- Ties a table's apron to its leg; this one is the upper or the lower of three in a joint.
- Both pieces are mahogany, each with a 16 mm bore, 52 mm deep, on a common axis. Their faces meet at the datum plane.
- A 6 mm wooden peg crosses its axis squarely, 15 mm into the leg from that plane. It must grip here, so that the joint stays closed if the glue in the leg ever fails.
- Worst pull along the axis: 4.1 kN, when a castor catches while the table is being pushed.
- Air and surplus glue have to escape as it is driven in.
- Hidden, indoors.
- 960 a year.

A pull of 4.1 kN through a 16 mm bore asks for a strong, straight-grained wood, so I choose beech. It is cut from fluted dowel rod, and the flutes let out air and glue. The diameter is 15.9 mm, which leaves 0.1 mm for the glue.

At 100 mm long it reaches 50 mm into each piece, with 2 mm spare at the bottom of each bore. The glue then carries 4,100 / (π x 16 x 50) = 1.6 MPa.

The peg hole is the weakest place. It leaves 107 mm², so the stress there is 38 MPa, against about 100 for beech. The hole is 5.9 mm, 0.1 mm under the peg, for a tight grip. It is bored through the leg's own hole with the joint cramped up, which puts the two in line.

CAD program (CadQuery, mm):

```python
"""Tenon. Its peg hole is bored through the leg's once the joint is cramped, so the two are in line."""

import cadquery as cq

GLUE = 0.1
TENON_D = 16
TENON_L = 100
PEG_D = 6
PEG_IN = 15
PEG_BORE = PEG_D - 0.1

peg_hole = (
    cq.Workplane("XZ", origin=(0, 0, -PEG_IN))
    .circle(PEG_BORE / 2)
    .extrude(TENON_D, both=True)
)

tenon = (
    cq.Workplane("XY")
    .cylinder(TENON_L, (TENON_D - GLUE) / 2)  # 5/8 in dowel rod, whose flutes let air and glue out
    .cut(peg_hole)
)

result = tenon
```
